An air cylinder has to show its type and pressure limit, readable from the fitting side and from the side next to it. The print needs at least 300 mm².

The place is one long corner of the anodised aluminium body, which is 48.5 mm long. Seen along the bore's axis, the top face is 14.5 mm up and free from 8.3 to 12.3 mm off centre. A corner arc of 19 mm radius about the axis follows, then the side face, again 14.5 mm out and 4 mm high. Below that, a flank turns inward at 45° for 3.5 mm. Edges are rounded by about 0.5 mm.

Expect -10 to 70 °C, traces of grease and wiping. It goes on last, by hand, 20,000 times a year.

Neither flat is wide enough: at 4 mm, 300 mm² of print would need 75 mm of length, and the body has 48.5. So the label wraps the corner, which also makes it readable from both sides.

It starts 8.5 mm from the middle of the top face, follows the arc and the side, and ends 2 mm down the flank. That gives about 13 mm of width; at 26 mm long the area is some 335 mm². It sits midway along the body.

Self-adhesive polyester film, 0.1 mm thick, bends round the small edges and stands grease and wiping better than paper. It is die cut on its backing, ready to peel. The corners have a 1.5 mm radius, since a square corner lifts first. Whether the end on the flank stays down at 70 °C needs a test.

The model, in CadQuery:

```python
"""Label. Wrapped round the body's top corner on the -x side.

z runs along the bore's axis from the body's rod end, y up toward the top face.
"""

from math import hypot, radians, tan
import cadquery as cq

STROKE = 30
SIDE = 29
CORNER_D = 38  # the corners are trimmed to this circle
BODY_L = 18.5 + STROKE
RECESS_W, FLANK_ANGLE = 16.5, 45  # between two corner ribs
RECESS_DEPTH = 2.5
RIB_R = 0.5
LABEL_L, LABEL_T, LABEL_R = 26, 0.1, 1.5
LABEL_EDGE = 8.5  # from the middle of the top face
LABEL_TUCK = 2  # its lower end lies on the flank under the rib

base = cq.Workplane("XY", origin=(0, 0, (BODY_L - LABEL_L) / 2))


def body_corner(grow=0):
    """The body's top corner rib over the label's length, its surface moved out by grow."""
    half = SIDE / 2 + grow
    rib = RECESS_W / 2 - grow * tan(radians(FLANK_ANGLE / 2))
    floor = rib - RECESS_DEPTH / tan(radians(FLANK_ANGLE))
    return (
        base.polyline([(0, half), (-half, half), (-half, rib), (-half + RECESS_DEPTH, floor), (0, floor)])
        .close()
        .extrude(LABEL_L)
        .intersect(base.circle(CORNER_D / 2 + grow).extrude(LABEL_L))
        # the rib's three outer corners
        .edges("|Z")
        .filter(lambda e: hypot(e.Center().x, e.Center().y) > SIDE / 2 + 1)
        .fillet(RIB_R + grow)
    )


down = cq.Vector(1, -1 / tan(radians(FLANK_ANGLE)), 0).normalized()
outward = down.cross(cq.Vector(0, 0, 1))
end = cq.Vector(-SIDE / 2, RECESS_W / 2, 0) + down * LABEL_TUCK
lower_out = end + outward * RECESS_DEPTH
lower_in = end - outward * RECESS_DEPTH
window = (
    base.polyline([
        (-LABEL_EDGE, SIDE),
        (-SIDE, SIDE),
        (lower_out.x, lower_out.y),
        (lower_in.x, lower_in.y),
        (-LABEL_EDGE, LABEL_EDGE),
    ])
    .close()
    .extrude(LABEL_L)
)

label = body_corner(LABEL_T).cut(body_corner()).intersect(window)
label = label.edges().filter(lambda e: abs(e.Length() - LABEL_T) < 1e-4).fillet(LABEL_R)

result = label
```
